The lid of a delivery robot's body. Guests touch its screen and speak to it; a camera looks up through it at ceiling markers. x is forward from the robot's middle, heights are from the floor.

- Body rim: 984 mm high behind x = −92, falling 11.5 degrees from there to the front. Plan: 175 mm ahead, 212 behind, 200 to each side.
- Four brackets take screws from below, at x = 30, height 962, and x = −100, height 984, each 126 mm off the middle.
- Touch panel: 140 × 212 × 20 mm, 0.65 kg, raised glass 126 × 199 mm, parallel to the front slope, centred at x = 3. It lies against a 1 mm foam gasket. A strap holds it from below through pads squeezed to 2 mm; the strap's screws stand on the middle line, at x = 90, height 946.9, and x = −90, height 978.6.
- Camera at x = −140, under a 54 mm window 1 mm thick. Its two screws seat at height 988, 17 mm off the middle.
- Six microphones near x = 112, on a board whose two screws seat at x = 98, height 950, 45 mm off the middle.
- Warm air must escape at the rear; drips are caught by films underneath.
- Top below 1,150 mm. 1,500 a year.

The cap is one moulding with a 3 mm wall. PC-ABS takes knocks and the screen's warmth better than plain ABS.

Its underside follows the rim, and the roof runs parallel to it in front, so the screen lies in the 11.5 degree slope. Behind, the roof is level at 1,004 mm. Low hips on all sides let spills run off.

The screen opening is 128 × 200 mm, which leaves 0.5 mm at the left and right of the raised glass. The opening is cut straight down, while the glass stands square to the slope, so at the roof's underside the gap is 0.4 mm at the glass's upper edge and 1.6 mm at its lower one. A bevel 3.5 mm wide frames the opening.

The round window lies flush in a 1 mm recess. The 20 mm camera hole under it is also where the sprue is drilled out, so no gate mark shows.

Each rear corner has 25 holes of 4 mm for warm air, and six 3 mm holes serve the microphones. All run straight up and down, along the mould's pull.

Every screw goes into a cored boss under the roof: four for 4.2 mm screws to the brackets, smaller ones for strap, camera and microphones. Nothing is screwed from outside.

CAD program (FreeCAD, mm):

```python
"""Top cap."""

import math
import FreeCAD as App
import Part
from FreeCAD import Vector

LEFT, RIGHT = 1, -1
SIDES = (LEFT, RIGHT)
FAR = 400


def pair(x, y):
    """A place and its twin on the right."""
    return [(x, y), (x, -y)]


def grid(length, width, centre=(0, 0)):
    return [(centre[0] + i * length / 2, centre[1] + j * width / 2) for i in (1, -1) for j in (1, -1)]


def tan(angle):
    return math.tan(math.radians(angle))


def cos(angle):
    return math.cos(math.radians(angle))


def sin(angle):
    return math.sin(math.radians(angle))


WALL = 3
BOND = 0.1
BOSS_D, PILOT_D, SMALL_BOSS_D, SMALL_PILOT_D = 7.6, 3.3, 5.8, 2.3  # for 4.2 and 2.9 thread-forming screws
CAP_ROW = (175, 212, 200, 6, 7)
CROWN_ROW = (72, 170, 106, 9, 5)
OUTLINE_POINTS = 48
RIM_Z, RIM_KNEE, RIM_SLOPE, KNEE_R = 984, -92, 11.5, 200
GASKET_T = 1
PAD_GAP = 2
CAP_LIP, CAP_RISE, CAP_TOP, RIDGE_R = 6, 24, 1004, 55
SCREEN_X = 3
SCREEN_L = 128
SCREEN_W = 200
SCREEN_T = 20
BEVEL_W, BEVEL_H = 3.5, 1.8  # round the screen
SKY_X, SKY_D, SKY_T, SKY_HOLE = -140, 54, 1, 20
GRILLE_AT, GRILLE_PITCH, GRILLE_COUNT = (-142, 135), (10.5, 12), (5, 5)
MIC_X = 112
MIC_PITCH = 32
MIC_Z = 950
MICS = [*pair(0, 1.5 * MIC_PITCH), *grid(8, MIC_PITCH)]
HEAD_Z = 890
CAP_SEATS = [(x, side * 126, z) for x, z in ((30, 962), (-100, 984)) for side in SIDES]
STRAP_BEND = 78
STRAP_SEATS = [(way * (STRAP_BEND + 12), 0, RIM_Z + CAP_RISE - (way * STRAP_BEND - RIM_KNEE) * tan(RIM_SLOPE) - (WALL + GASKET_T + SCREEN_T + PAD_GAP) * math.hypot(1, tan(RIM_SLOPE))) for way in (-1, 1)]
SKY_SEATS = [(SKY_X, side * 17, CAP_TOP - 16) for side in SIDES]
MIC_EARS = pair(-14, 45)
MIC_SEATS = [(MIC_X + x, y, MIC_Z) for x, y in MIC_EARS]


def rectangle(width, height, radius):
    """The outline of a rectangle with round corners, centred on the origin."""
    x, y = width / 2 - radius, height / 2 - radius
    centres = [(x, y), (-x, y), (-x, -y), (x, -y)]
    arcs = [Part.makeCircle(radius, Vector(cx, cy, 0), Vector(0, 0, 1), 90 * i, 90 * i + 90) for i, (cx, cy) in enumerate(centres)]
    edges = []
    for arc, following in zip(arcs, arcs[1:] + arcs[:1]):
        edges += [arc, Part.makeLine(arc.Vertexes[-1].Point, following.Vertexes[0].Point)]
    return Part.Wire(edges)


def rods(places, d, start, end):
    return [Part.makeCylinder(d / 2, end - start, Vector(x, y, start)) for x, y in places]


def cone(start, d, length, draft):
    """A drafted round feature: d across at its start, widening upward."""
    return Part.makeCone(d / 2, d / 2 + length * tan(draft), length, Vector(*start))


def bosses(part, seats, d=BOSS_D, pilot=PILOT_D):
    """Adds cored screw bosses, each given by its seat and the distance from there to the wall."""
    posts = [cone(seat, d, reach + 1.6, 0.6) for seat, reach in seats]
    cores = [cone(seat, pilot, reach - 0.8, -0.5) for seat, reach in seats]
    return part.fuse(posts).cut(cores)


def plan_point(row, angle):
    """The point of a superelliptic plan at a bearing from the front."""
    front, rear, half, full_front, full_rear = row
    c, s = cos(angle), sin(angle)
    reach, n = (front, full_front) if c > 0 else (rear, full_rear)
    return Vector(c, s, 0) * ((abs(c) / reach) ** n + (abs(s) / half) ** n) ** (-1 / n)


def plan_normal(row, angle):
    along = plan_point(row, angle + 0.1) - plan_point(row, angle - 0.1)
    along.normalize()
    return along.cross(Vector(0, 0, 1))


BEARINGS = [360 * k / OUTLINE_POINTS - 90 for k in range(OUTLINE_POINTS)]


def ring(points):
    curve = Part.BSplineCurve()
    curve.interpolate(Points=points, PeriodicFlag=True, Parameters=[float(k) for k in range(len(points) + 1)])
    return Part.Wire([curve.toShape()])


def rim_z(x):
    """The height of the body's rim."""
    blend = KNEE_R * tan(RIM_SLOPE / 2)
    run = x - RIM_KNEE
    return RIM_Z - tan(RIM_SLOPE) * (max(run, 0) if abs(run) > blend else (run + blend) ** 2 / (4 * blend))


def side_view(bottom, rise=0, top=None, radius=KNEE_R):
    """All between a level and the rim, lifted by rise."""
    top = top or RIM_Z + rise
    knee = RIM_KNEE + (RIM_Z + rise - top) / tan(RIM_SLOPE)
    blend = radius * tan(RIM_SLOPE / 2)
    level_end = Vector(knee - blend, FAR, top)
    middle = level_end + Vector(radius * sin(RIM_SLOPE / 2), 0, radius * (cos(RIM_SLOPE / 2) - 1))
    slope_start = Vector(knee + blend * cos(RIM_SLOPE), FAR, top - blend * sin(RIM_SLOPE))
    sides = Part.makePolygon([
        level_end,
        Vector(-FAR, FAR, top),
        Vector(-FAR, FAR, bottom),
        Vector(FAR, FAR, bottom),
        Vector(FAR, FAR, rim_z(FAR) + rise),
        slope_start,
    ])
    bend = Part.Arc(slope_start, middle, level_end).toShape()
    return Part.Face(Part.Wire(sides.Edges + [bend])).extrude(Vector(0, -2 * FAR, 0))


SLOPE = App.Placement(Vector(SCREEN_X, 0, rim_z(SCREEN_X) + CAP_RISE), App.Rotation(Vector(0, 1, 0), RIM_SLOPE))


def bevel(face, width, height, radius, inward):
    """The bevel of a screen's opening; inward is the sense of the face's normal that points into the wall."""
    outlines = []
    for share in (-0.2, 1.2):
        depth, grow = BEVEL_H * (1 - share) * inward, BEVEL_W * share
        outline = rectangle(width + 2 * grow, height + 2 * grow, radius + grow)
        outline.Placement = face * App.Placement(Vector(0, 0, depth), App.Rotation())
        outlines.append(outline)
    return Part.makeLoft(outlines, True, True)


def roof(inset):
    """The cap: a low lip, hipped slopes all round, and a crown that is level behind and falls to the front."""
    eaves = [plan_point(CAP_ROW, a) - plan_normal(CAP_ROW, a) * inset for a in BEARINGS]
    crown = [plan_point(CROWN_ROW, a) for a in BEARINGS]
    sections = [
        [p * 1.015 + Vector(0, 0, HEAD_Z) for p in eaves],
        [p + Vector(0, 0, rim_z(p.x) + CAP_LIP - 0.8 * inset) for p in eaves],
        [p + Vector(0, 0, rim_z(p.x) + CAP_RISE + 2 - 1.05 * inset) for p in crown],
        [p * 0.9 + Vector(0, 0, CAP_TOP + 30) for p in crown],
    ]
    form = Part.makeLoft([ring(points) for points in sections], True, True)
    return form.common(side_view(HEAD_Z - 10, CAP_RISE - inset / cos(RIM_SLOPE), CAP_TOP - inset, RIDGE_R))


inside = roof(WALL)


def under_roof(x, y):
    line = Part.makeLine(Vector(x, y, HEAD_Z - 50), Vector(x, y, CAP_TOP + 50))
    return max(vertex.Z for vertex in line.common(inside).Vertexes)


cap = roof(0)
cap = cap.cut(side_view(HEAD_Z - 20, BOND))
cap = cap.cut(inside)

opening = Part.Face(rectangle(SCREEN_L * cos(RIM_SLOPE), SCREEN_W, 3))
opening.translate(Vector(SCREEN_X, 0, HEAD_Z))
cap = cap.cut(opening.extrude(Vector(0, 0, CAP_TOP + 1 - HEAD_Z)))
cap = cap.cut(bevel(SLOPE, SCREEN_L, SCREEN_W, 3, -1))

cap = cap.cut(rods([(SKY_X, 0)], SKY_D + 0.4, CAP_TOP - SKY_T, CAP_TOP))
cap = cap.cut(rods([(SKY_X, 0)], SKY_HOLE, HEAD_Z, CAP_TOP))

grille = [
    (x + (i - (GRILLE_COUNT[0] - 1) / 2) * GRILLE_PITCH[0], y + (j - (GRILLE_COUNT[1] - 1) / 2) * GRILLE_PITCH[1])
    for x, y in pair(*GRILLE_AT)
    for i in range(GRILLE_COUNT[0])
    for j in range(GRILLE_COUNT[1])
]
mics = [(MIC_X + x, y) for x, y in MICS]
cap = cap.cut(rods(grille, 4, HEAD_Z, HEAD_Z + FAR) + rods(mics, 3, HEAD_Z, HEAD_Z + FAR))

cap = bosses(cap, [((x, y, z), under_roof(x, y) - z) for x, y, z in CAP_SEATS])
cap = bosses(cap, [((x, y, z), under_roof(x, y) - z) for x, y, z in STRAP_SEATS + SKY_SEATS + MIC_SEATS], SMALL_BOSS_D, SMALL_PILOT_D)

result = cap
Part.show(result)
```
